A vacuum interrupter has a metal closure at each end of its alumina tube. One design serves both ends.

- Tube end: 88 mm outside, 76 mm bore, ground flat and metallised for brazing. Stay within the 88 mm.
- Fixed end: a 35 mm copper stem passes through on the axis and is brazed in.
- Moving end: a plastic guide with a 34.6 mm spigot sits on the axis. Inside, a bellows of 48 mm outside and 36 mm bore is brazed on concentrically. Outside, three studs with 5.5 mm flanges are welded on at 25 mm radius.
- Load: vacuum inside, air outside, 0.1 N/mm².
- The joint to the ceramic must survive cooling from brazing heat and stay tight for life.
- 12,000 a year.

The ceramic joint decides the material. Copper or stainless steel would shrink much more than alumina on cooling and pull at the joint; Kovar shrinks nearly as the ceramic does.

I make it a plain cup, 84 mm outside and 13 mm high, in 1.5 mm sheet. Its rim then stands between 81 and 84 mm diameter, near the middle of the ceramic's land from 76 to 88 mm, with room for braze on both sides. The thin upright wall can also give a little. A 35 mm hole takes the stem at one end and the guide at the other. The flat floor around it has room for the bellows and the studs.

The blank is about 100 mm across, a ratio of 1.2 to the cup, so one draw is enough. The outer corner has a 6 mm radius. At 12,000 a year a blanking, drawing and piercing tool is justified. Drawing leaves the rim uneven, and braze seals only a narrow gap, so the cup is drawn a little higher and its rim ground flat to 13 mm. Tumbling takes off the burrs. The cup is then annealed, since silver braze can crack Kovar that is still stressed from drawing.

The part in CadQuery (millimetres):

```python
"""End cup."""

import cadquery as cq

CUP_D, CUP_H, CUP_T, CUP_R = 84, 13, 1.5, 6  # of Kovar, which shrinks nearly as the ceramic does
CUP_HOLE = 35
END_CUP = (CUP_D, CUP_H, CUP_T, CUP_R, CUP_HOLE)


def drawn_cup(diameter, high, wall, radius, hole):
    """A drawn cup on its pierced bottom."""
    return (
        cq.Workplane("XY")
        .circle(diameter / 2)
        .extrude(high)
        .faces("<Z")
        .edges()
        .fillet(radius)
        .faces(">Z")
        .shell(-wall)
        .faces("<Z")
        .workplane(origin=(0, 0, 0))
        .hole(hole)
    )


result = drawn_cup(*END_CUP)
```
